This part fixes a hip drive inside the sleeve of a robot leg and carries the joint's end stops. Heights run from the drive's mounting face.

- Drive: a 72 mm pilot and six M4 threads on an 82 mm circle, at 0°, 60° and so on.
- Sleeve: bore 106 mm, with a ledge of 102 mm bore at height 0. Six M4 screws come in radially at height 4, at 45, 90, 135, 225, 270 and 315°.
- The turning output side begins at height 10, and screw heads must stay below it.
- Stops: two hardened pins, 8 mm across, at radius 45 mm, reaching height 14. Depending on the leg they stand at two of these angles: ±15, ±30, ±150, ±165°.
- Peak torque 107 N m, also against a pin.
- Outdoors, -20 to 40 °C. Twelve a year.

One ring for every leg is worth more than a few holes saved, so all eight pin holes are drilled and each leg uses two.

At a stop, a pin takes 107 / 0.045 = 2.4 kN. That calls for 7075-T6 and the full 8 mm of thickness round the pin, with 0.02 mm of press. The same thickness leaves 2 mm below the turning side.

- The bore fits the drive's 72 mm pilot, which centres it.
- The outside is 105.9 mm, so the ring slides down the sleeve to its ledge; the radial screws then hold it.
- Those screws share 107 / 0.053 = 2.0 kN, about 340 N each, in threads 7.5 mm deep.
- The drive's M4 heads sink 4 mm and lie flush.

The radial threads pass clear of the pin holes and the drive's screws. The ring is turned from both ends, then drilled.

The model, in OpenSCAD:

```openscad
// Hip collar.

$fn = 96;

// M4 screws
M = 4;
PITCH = 0.7;
CORE = 3.3;
CLEAR = 4.5;
HEAD_BORE = 7.5;

LOOSE = 0.1;  // play of a collar that radial screws hold
DOWEL_GRIP = 0.02;  // interference of pressed pins
EDGE = 0.5;  // lead-in on turned corners
COLLAR_THREAD = 7.5;
SPIGOT_D = 72;
MOUNT_PCD = 82;
MOUNT_T = 8;
SLEEVE_SEAT = 106;
COLLAR_ANGLES = [45, 90, 135, 225, 270, 315];
STOP_PIN_D = 8;
STOP_R = 45;
STOP_ANGLES = [15, 30, 150, 165];
eps = 0.01;

// A turned ring with a lead-in on each corner.
module band(bore, outside, height, edge = EDGE) {
    width = (outside - bore) / 2;
    rotate_extrude($fn = 360)
        translate([bore / 2, 0])
            hull() {
                translate([edge, 0]) square([width - 2 * edge, height]);
                translate([0, edge]) square([width, height - 2 * edge]);
            }
}

// A through bore with a lead-in.
module seated(d, depth, lead = EDGE) {
    rotate_extrude()
        polygon([
            [0, eps], [d / 2 + lead, eps], [d / 2 + lead, 0],
            [d / 2, -lead], [d / 2, -depth - eps], [0, -depth - eps]
        ]);
}

// A blind thread at its major diameter; its core hole is two pitches deeper, and has the drill's point.
module tapped(depth) {
    floor_z = -depth - 2 * PITCH;
    rotate_extrude()
        polygon([
            [0, 0], [M / 2, 0], [M / 2, -depth],
            [CORE / 2, -depth], [CORE / 2, floor_z], [0, floor_z - 0.3 * CORE]
        ]);
}

module counterbored(depth, sunk) {
    translate([0, 0, -sunk]) cylinder(d = HEAD_BORE, h = sunk + eps);
    translate([0, 0, -depth - eps]) cylinder(d = CLEAR, h = depth + 2 * eps);
}

difference() {
    band(SPIGOT_D, SLEEVE_SEAT - LOOSE, MOUNT_T);

    for (k = [0:5])
        rotate([0, 0, 60 * k])
            translate([MOUNT_PCD / 2, 0, MOUNT_T])
                counterbored(MOUNT_T, 4);

    for (a = STOP_ANGLES, s = [-1, 1])
        rotate([0, 0, s * a])
            translate([STOP_R, 0, MOUNT_T])
                seated(STOP_PIN_D - DOWEL_GRIP, MOUNT_T);

    for (a = COLLAR_ANGLES)
        rotate([0, 0, a])
            translate([SLEEVE_SEAT / 2, 0, MOUNT_T / 2])
                rotate([0, 90, 0])
                    tapped(COLLAR_THREAD);
}
```
